We need a permanent M2 thread in a 2.5 mm plate of 7075 aluminium. The plate is the frame of a small quadcopter, and each craft has six such places, so 3,000 a year.

Two places hold the chin bumper. Its countersunk M2 × 5 screws come from below through 2 mm of bumper, which lies flat against the plate's underside. The other four are at the arm ends, where pilots screw on guards from below. The plate has plain 3.2 mm through holes. Nothing may stand below the plate, and no more than 1 mm above it, because a motor bell and the camera move there. Crashes pull the screws downward, and pilots will undo them many times in wet grass.

A thread cut straight into the aluminium would wear with repeated use, so the insert is stainless 303, which turns well and stands wet grass. It is turned, knurled and tapped from bar in one chucking.

The screw pulls downward, so I put a flange on top, 4.2 mm across and 0.4 mm high. The pull then seats the insert instead of drawing it out, and the height stays well inside the 1 mm allowed. The knurled shank measures 3.24 mm for the 3.2 mm hole and stops the insert turning. A 0.2 mm chamfer leads it in.

The shank is 2.3 mm long, 0.2 mm short of the plate's underside, so the bumper lies flat. The thread runs right through, 2.7 mm in all, and the M2 × 5 screw fills it.

The part in FreeCAD (millimetres):

```python
"""Arm insert. Its shank is knurled."""

import FreeCAD as App
import Part
from FreeCAD import Vector

M2 = 2
INSERT_D = 3.2
INSERT_FLANGE_D = 4.2
INSERT_FLANGE_T = 0.4
INSERT_L, INSERT_EDGE = 2.3, 0.2
PRESS = 0.02

shank = Part.makeCylinder((INSERT_D + 2 * PRESS) / 2, INSERT_L, Vector(0, 0, -INSERT_L))
bottom = [e for e in shank.Edges if e.CenterOfMass.z < -INSERT_L + 0.01]
shank = shank.makeChamfer(INSERT_EDGE, bottom)
flange = Part.makeCylinder(INSERT_FLANGE_D / 2, INSERT_FLANGE_T)
hole = Part.makeCylinder(M2 / 2, INSERT_L + INSERT_FLANGE_T + 2, Vector(0, 0, -INSERT_L - 1))

result = shank.fuse(flange).cut(hole).removeSplitter()
Part.show(result)
```
